Two inductive sensors stop a machine's lift before it meets its end blocks. They need a target on the moving carriage.

Datum: midpoint between two M4 threads, 52 mm apart vertically, on the carriage's side face, which is 16 mm deep.
- Sensors: 6.5 mm in diameter, rated reach 2 mm. Their axes run 7 mm out from the side face, at 118 mm below and 77 mm above the datum. Their tips are 7.2 mm behind it.
- Travel: 100 mm down and 58 mm up.
- Each sensor's axis must be covered 4 mm before the lower end and 3 mm before the upper end.
- An 8 mm dowel pin, 14 mm long, is carried as well. Its axis runs 7 mm below the datum and 8 mm out from the side face. Its rear end is 6 mm behind the datum, and it points forward, away from the sensors.
- Dusty air; 20 pieces a year.

Inductive sensors reach their rated distance on mild steel and much less on aluminium, so the target is S235, zinc plated.

The trip points set its length. Its lower end must be 118 - 100 + 4 = 22 mm below the datum, and its upper end 77 - 58 + 3 = 22 mm above. That makes a flag 44 mm long. It stands 14 mm out, so the sensors' axes meet the middle of its height. Its rear face is 6 mm behind the datum and leaves a gap of 1.2 mm to the tips, well within reach.

The flag stands on a base 62 x 12 x 3.5 mm, which fits the carriage's side. The base runs past the flag at both ends to take the two screws, with 0.5 mm between their heads and the flag. At this number, milling it from bar in one piece is simplest. The flag is 6 mm thick and has a 7.98 mm reamed hole for the dowel.

CAD program (build123d, mm):

```python
"""Striker. The steel flag that the two limit sensors see.

The origin is the datum; x points up, y back toward the sensors, and z out from the carriage's side face.
"""

from collections import namedtuple
from build123d import *

Y = Vector(0, 1, 0)
Z = Vector(0, 0, 1)
UP = (Align.CENTER, Align.CENTER, Align.MIN)
CLEARANCE = {3: 3.4, 4: 4.5, 5: 5.5, 6: 6.6, 8: 9}
COUNTERBORE = {3: 6.5, 4: 8, 5: 10, 8: 14.5}
SUNK_HEAD = 2.24  # ISO 10642, times the thread
DOWEL_GRIP = 0.02  # a dowel pin's hole is reamed so much under its size
Bore = namedtuple("Bore", "at along d depth pitch blind sink counter", defaults=(0, False, 0, (0, 0)))


def plain(at, along, d, depth, blind=False):
    return Bore(Vector(at), along, d, depth, blind=blind)


def clear(at, along, m, depth, sunk=False, counter=0):
    """A clearance hole for a screw, with a countersink or a counterbore of that depth."""
    return Bore(Vector(at), along, CLEARANCE[m], depth, sink=SUNK_HEAD * m * sunk, counter=(COUNTERBORE[m], counter) if counter else (0, 0))


def core_depth(hole):
    """How deep the drill's full diameter goes: two pitches past a blind thread."""
    return hole.depth + 2 * hole.pitch * hole.blind


def both(v, about=0):
    return (about - v, about + v)


STRIKER, STRIKER_FLAG, STRIKER_BASE, STRIKER_SCREWS = (62, 12, 14), 44, 3.5, 52  # the flag trips each sensor 3 or more before the carriage meets its end block
FLAG_T, STRIKER_PIN, STRIKER_PIN_AT = 6, (8, 14), (-7, 8)
STRIKER_HOLES = [*(clear((x, 0, STRIKER_BASE), -Z, 4, STRIKER_BASE) for x in both(STRIKER_SCREWS / 2)),
                 plain((STRIKER_PIN_AT[0], STRIKER[1] / 2, STRIKER_PIN_AT[1]), -Y, STRIKER_PIN[0] - DOWEL_GRIP, FLAG_T)]


def block(xs, ys, zs, mode=Mode.ADD):
    with Locations((sum(xs) / 2, sum(ys) / 2, sum(zs) / 2)):
        Box(abs(xs[1] - xs[0]), abs(ys[1] - ys[0]), abs(zs[1] - zs[0]), mode=mode)


def drill(holes):
    for hole in holes:
        with Locations(Plane(hole.at, z_dir=hole.along)):
            Cylinder(hole.d / 2, hole.depth, align=UP, mode=Mode.SUBTRACT)
            if hole.pitch and hole.blind:
                Cylinder((hole.d - hole.pitch) / 2, core_depth(hole), align=UP, mode=Mode.SUBTRACT)
            elif hole.blind:  # the drill's point
                with Locations((0, 0, hole.depth)):
                    Cone(hole.d / 2, 0, 0.3 * hole.d, align=UP, mode=Mode.SUBTRACT)
            if hole.counter[0]:
                Cylinder(hole.counter[0] / 2, hole.counter[1], align=UP, mode=Mode.SUBTRACT)
            if hole.sink:
                Cone(hole.sink / 2, hole.d / 2, (hole.sink - hole.d) / 2, align=UP, mode=Mode.SUBTRACT)


with BuildPart() as part:
    block(both(STRIKER[0] / 2), both(STRIKER[1] / 2), (0, STRIKER_BASE))
    block(both(STRIKER_FLAG / 2), (STRIKER[1] / 2 - FLAG_T, STRIKER[1] / 2), (0, STRIKER[2]))
    drill(STRIKER_HOLES)

result = part.part
```
